Each of five battery shelves in a cabinet carries 92 kg, spread evenly, over a span of 446 mm between two walls, and may sag by 2 mm at most. The shelf is a 2 mm galvanised sheet, 608 mm deep, with its side flanges turned down. It needs a stiffener under its middle, running from side to side. Underneath, 438 mm of flat sheet lie between the flanges' bends, and 14 mm of height are free above the batteries of the next row. The place is dry and indoors. That makes 4,000 stiffeners a year.

With only 14 mm of height, depth has to be used well. A hat section puts metal at the bottom, far from the shelf, and gives two flat flanges for spot welds. I fold it from 1.5 mm galvanised steel, 12 mm deep, 80 mm wide and 430 mm long, so it needs no coating and ends 4 mm short of each bend.

Welded to the shelf, it works together with the sheet above it. With an 80 mm strip of that sheet, the second moment of area is about 8,100 mm⁴. Even if this beam took the whole 903 N alone, it would sag 5 × 903 × 446³ / (384 × 210,000 × 8,100) = 0.6 mm. The stress would be near 58 MPa. The shape is the same at both ends, so it cannot be fitted the wrong way round.

The part in build123d (millimetres):

```python
"""Shelf stiffener."""

import math
from build123d import *

CAGE_T, COVER_T = 2, 1.5
RACK_X = 225
BAY_X = RACK_X - CAGE_T
RIGHT = (1, 0, 0)
BACK = (0, 1, 0)
UP = (0, 0, 1)


def both(size):
    return (-size, size)


def rounded_path(points, radii):
    start = points[0]
    for corner, following, r in zip(points[1:], points[2:], radii):
        before, after = (corner - start).normalized(), (following - corner).normalized()
        setback = r * math.tan(math.radians(before.get_angle(after)) / 2)
        Line(start, corner - before * setback)
        start = corner + after * setback
        TangentArc(corner - before * setback, start, tangent=before)
    Line(start, points[-1])


def folded(points, t, radii=None):
    """Section of bent sheet. The points follow one face, with the metal to their left; inside radii are t unless given."""
    near = [Vector(*point) for point in points]
    ways = [(b - a).normalized() for a, b in zip(near, near[1:])]
    lefts = [Vector(-way.Y, way.X) for way in ways]
    mitres = [lefts[0], *((a + b) / (1 + a.dot(b)) for a, b in zip(lefts, lefts[1:])), lefts[-1]]
    far = [point + mitre * t for point, mitre in zip(near, mitres)]
    outside = [a.cross(b).Z > 0 for a, b in zip(ways, ways[1:])]
    radii = radii or [t] * len(outside)
    with BuildSketch() as section:
        with BuildLine():
            rounded_path(near, [r + t * out for r, out in zip(radii, outside)])
            rounded_path(far, [r + t * (not out) for r, out in zip(radii, outside)])
            Line(near[0], far[0])
            Line(near[-1], far[-1])
        make_face()
    return section.sketch


def pad(sketch, axis, start, end, mode=Mode.ADD, draft=0):
    """With draft, in degrees, it narrows from start to end."""
    plane, way = {"x": (Plane.YZ.offset(start), RIGHT), "y": (Plane.XZ.offset(-start), BACK), "z": (Plane.XY.offset(start), UP)}[axis]
    extrude(plane * sketch, amount=abs(end - start), dir=Vector(way) * (end - start), taper=draft, mode=mode)


def hat_section(t, long):
    pad(folded([(40, 0), (22, 0), (22, -10.5), (-22, -10.5), (-22, 0), (-40, 0)], t), "x", *both(long / 2))


with BuildPart() as hat:
    hat_section(COVER_T, 2 * (BAY_X - 8))

result = hat.part
```
